- Fixed half of the shaft seal in a dry vacuum pump: keeps bearing oil from the gas, holds the upper bearings down and centres the channel plate.
- Datum: bearings' top, z = 0; angles anticlockwise from above.
- Pump body: bore Ø47, widened to Ø51 from z = 5.85 to 7 for an O-ring 47.5 x 1.5 under the flange; recess Ø69.5 from z = 7 to the deck at z = 15. In its floor, on Ø59: M4 threads at 0, 90, 180 and 270°; M5 threads for the plate's screws at 25, 115, 205 and 295°; a Ø2.5 nitrogen riser at 234°, with an O-ring 2.5 x 1.5 round it that sits in the housing.
- Oil overflows in the bore at 147 and 327°, z = 2.7. They lead down to the motor's room, which is shut but for this seal.
- Bearing shim: Ø42 to 46.75, top at z = 1.
- Shaft sleeve: hardened steel, Ø32, 18,000 rpm, with a Ø38 lip up to z = 5.8.
- Channel plate: bore Ø44, from z = 15 to 39; seats on the deck.
- Bearings push up with 1,300 - 60 - 530 = 710 N.
- Nitrogen: 7.5 l/min. 500 a year.

Nothing may rub at 18,000 rpm, so this is a labyrinth with 0.15 mm round the sleeve. Nitrogen enters a groove 4 mm wide near the oil side. The oil's room is shut, so once that has filled, all of it leaves by the gas side, at 125,000 mm³/s / (π × 32.15 × 0.15 mm²) = 8.3 m/s, and keeps the pumped gas from the bearings. No steady stream meets creeping oil: the sleeve's lip must throw that off, and what passes the 3 mm land above the lip goes with the nitrogen into the gas. The first pump's exhaust must be checked for oil before more are built. Seven more grooves, 1.5 mm wide and deep, lie on the gas side.

I turn it from cast bronze tube, because bronze is kind to hard steel if the two ever touch. Nose, spigot and labyrinth come from one chucking, so bearings, plate and seal share an axis.

The Ø46.98 nose presses the shim down as the flange seats. Four M4 screws share the 710 N, 178 N each. The flange stops 0.3 mm under the deck, so the plate seats on the body and not on it; four Ø5.5 holes pass the plate's screws.

Two notches, 5 mm wide, open the nose to the overflows. A Ø2 cross hole, plugged outside, brings the nitrogen in from the riser.

The model, in CadQuery:

```python
"""Seal housing. Clamps the upper bearings, centres the channel plate, and is the purged labyrinth."""

import math
import cadquery as cq

Z_DECK = 255
PURGE_PAD = -150
PLATE_T = 24
INNER_PLATE_SCREWS = (29.5, 4, 25)  # hold the plate's middle down against the exhaust pressure under it
UPPER_BEARING = (25, 47, 12, 6.4, 15)
Z_UPPER = 204
Z_SEAL = Z_UPPER + 3 * UPPER_BEARING[2]
SEAL_D, SEAL_FLANGE_R, SEAL_FLANGE_T, SEAL_SPIGOT_R, SEAL_SCREWS = 32, 34.5, 8, 22, (29.5, 4, 0)
SEAL_NOSE_R, SEAL_FLANGE_Z = UPPER_BEARING[1] / 2 - 0.01, (Z_DECK - SEAL_FLANGE_T - Z_SEAL, Z_DECK - 0.3 - Z_SEAL)
SEAL_GAP, LABYRINTH_DEEP, LABYRINTH = 0.15, 1.5, [(9.5, 13.5)] + [(z, z + 1.5) for z in range(16, 35, 3)]  # the lowest groove takes the nitrogen
SEAL_FEED_D, SEAL_FEED_Z, SEAL_PLUG, SEAL_PLUG_THREAD = 2, 11.5, 3, 3.8
SEAL_NOSE_BORE = 42
OVERFLOWS = (-33, 147)
OVERFLOW_NOTCH = (5, 4.7)
SHIM_T = 1
PURGE_RISER = 2.5
PURGE_T = 12
SEAL_FEED_R = 29.5
FEED_SEAT = (6, 1.15)
METRIC = {3: (0.5, 3.4, 5.5, 2.5, 6.5), 4: (0.7, 4.5, 7, 3, 8), 5: (0.8, 5.5, 8.5, 4, 9)}
HEAD_SUNK = {4: 4.2}
UP = cq.Vector(0, 0, 1)


def pattern(body, holes, z):
    """The hole centres on a level workplane at z."""
    radius, count, first = holes
    return body.copyWorkplane(cq.Workplane("XY", origin=(0, 0, z))).polarArray(radius, first, 360, count)


def turned(points):
    return cq.Workplane("XZ").polyline(points).close().revolve(360, (0, 0, 0), (0, 1, 0))


def sink(body, plane, profile):
    """Cuts a round form (radius, depth) into the body along the plane's normal."""
    return body.cut(cq.Workplane(obj=turned(profile).val().moved(plane.location)))


def bore(body, plane, d, depth):
    return sink(body, plane, [(0, 0), (d / 2, 0), (d / 2, depth), (0, depth)])


def drill(body, plane, d, depth):
    return sink(body, plane, [(0, 0), (d / 2, 0), (d / 2, depth), (0, depth + 0.3 * d)])


def tap(body, plane, d, depth):
    pitch = METRIC[d][0]
    core, floor = d - pitch, depth + 2 * pitch
    return sink(body, plane, [(0, 0), (d / 2, 0), (d / 2, depth), (core / 2, depth), (core / 2, floor), (0, floor + 0.3 * core)])


(flange, deck), top = SEAL_FLANGE_Z, Z_DECK + PLATE_T - 1 - Z_SEAL
gap, spigot = SEAL_D / 2 + SEAL_GAP, SEAL_SPIGOT_R - 0.015  # H7/g6

housing = turned([
    (SEAL_NOSE_BORE / 2, SHIM_T), (SEAL_NOSE_R - 0.4, SHIM_T), (SEAL_NOSE_R, SHIM_T + 1), (SEAL_NOSE_R, flange), (SEAL_FLANGE_R, flange), (SEAL_FLANGE_R, deck), (spigot, deck),
    (spigot, top - 1.5), (spigot - 0.6, top), (gap, top), (gap, flange - 0.5), (SEAL_NOSE_BORE / 2, flange - 0.5)])

wide, high = OVERFLOW_NOTCH  # the oil that the bearings don't take leaves through the nose
notch = cq.Workplane("XY").box(2 * SEAL_FLANGE_R, wide, high, centered=(True, True, False))
housing = housing.cut(notch.rotate((0, 0, 0), (0, 0, 1), OVERFLOWS[0]))

for z0, z1 in LABYRINTH:
    housing = housing.cut(cq.Workplane("XY", origin=(0, 0, z0)).circle(gap + LABYRINTH_DEEP).extrude(z1 - z0))

housing = pattern(housing, SEAL_SCREWS, deck).cboreHole(METRIC[4][1], METRIC[4][4], HEAD_SUNK[4], SEAL_FLANGE_T)
housing = pattern(housing, INNER_PLATE_SCREWS, deck).hole(METRIC[5][1], SEAL_FLANGE_T)

# The nitrogen's way: a seat and riser from below, and a plugged cross hole to the labyrinth
feed_angle = math.radians(PURGE_PAD) + math.asin(PURGE_T / SEAL_FEED_R)
outward = cq.Vector(math.cos(feed_angle), math.sin(feed_angle), 0)
inward = outward * -1
foot = cq.Plane(origin=outward * SEAL_FEED_R + UP * flange, xDir=(1, 0, 0), normal=UP)
mouth = cq.Plane(origin=outward * SEAL_FLANGE_R + UP * SEAL_FEED_Z, xDir=inward.cross(UP), normal=inward)

housing = bore(housing, foot, *FEED_SEAT)
housing = drill(housing, foot, PURGE_RISER, SEAL_FEED_Z - flange + 0.5)
housing = tap(housing, mouth, SEAL_PLUG, SEAL_PLUG_THREAD)
housing = bore(housing, mouth, SEAL_FEED_D, SEAL_FLANGE_R - gap)

result = housing
```
